- Anchors the lower end of a lid's gas spring to the end of an insulated water tank. All distances run outward from the outer face of the tank's 1.5 mm end wall.
- Between 29 and 30 mm out lies the machine's 1 mm skin, with a 16.5 mm hole round this part.
- The spring's eye has an 8.1 mm bore, is 10 wide, and lies from 37.2 to 47.2 out. It turns as the lid moves.
- The spring's body is 18 mm across and must clear the skin.
- Worst load: 400 N across the axis at the eye's middle, when someone pushes the open lid against its stop.
- The spring is replaced now and then, from outside.
- Wet room, washed daily. 100 pieces a year.

The eye sits 42 mm from a thin wall, so 400 N makes 17 N m at the root. I use a stout stem and let the skin help: at 16 mm across, the stem has 0.25 mm of play in the skin's hole and leans on it before the wall bends far. The skin then takes up to 400 x 42.2 / 29.5 = 570 N. The stem could do without that help, at 17,000 / 402 = 42 MPa, but the thin wall needs it.

It is turned from 304 bar. An 8 mm plug, 1.5 long, locates it in the wall for welding. The stem ends in a shoulder at 37 mm, which keeps the spring's body about 3 mm off the skin. Beyond it a 7.95 mm journal carries the eye; bending there is 400 x 5.2 / 49 = 42 MPa.

A 6 mm groove takes a standard 0.7 mm clip and leaves the eye 0.4 mm of end play. The clip comes off from outside, and the spring with it.

The model, in CadQuery:

```python
"""Stay boss."""

import cadquery as cq

TANK_T = 1.5
JOURNAL, CLIP_D, CLIP_T, CLIP_PLAY = 8, 6, 0.7, 0.4  # pins for DIN 6799 clips
TUB_L = 680
TANK_L = 566
TANK_X = -367
IDLE_WALL = TANK_X - TANK_L / 2
STAY_EYE = 10
STAY_X = -TUB_L - 7  # the shoulders of the gas spring's pins


def clip_groove(foot, grip):
    return foot + grip + CLIP_PLAY, foot + grip + CLIP_PLAY + CLIP_T + 0.05


def clip_pin(plug, across, foot, grip):
    """A weld-in pin: a plug in the sheet, a foot on it, and a journal with a groove for a DIN 6799 clip."""
    d, (low, high) = JOURNAL - 0.05, clip_groove(foot, grip)
    top = high + 1.6
    return (
        cq.Workplane("XZ")
        .polyline([
            (0, -plug),
            (JOURNAL / 2 - 0.3, -plug),
            (JOURNAL / 2, -plug + 0.3),
            (JOURNAL / 2, 0),
            (across / 2, 0),
            (across / 2, foot - 0.4),
            (across / 2 - 0.4, foot),
            (d / 2, foot),
            (d / 2, low),
            (CLIP_D / 2, low),
            (CLIP_D / 2, high),
            (d / 2, high),
            (d / 2, top - 0.4),
            (d / 2 - 0.4, top),
            (0, top),
        ])
        .close()
        .revolve(360, (0, 0), (0, 1))
    )


result = clip_pin(TANK_T, 16, IDLE_WALL - STAY_X, STAY_EYE)  # plug, across, foot, grip
```
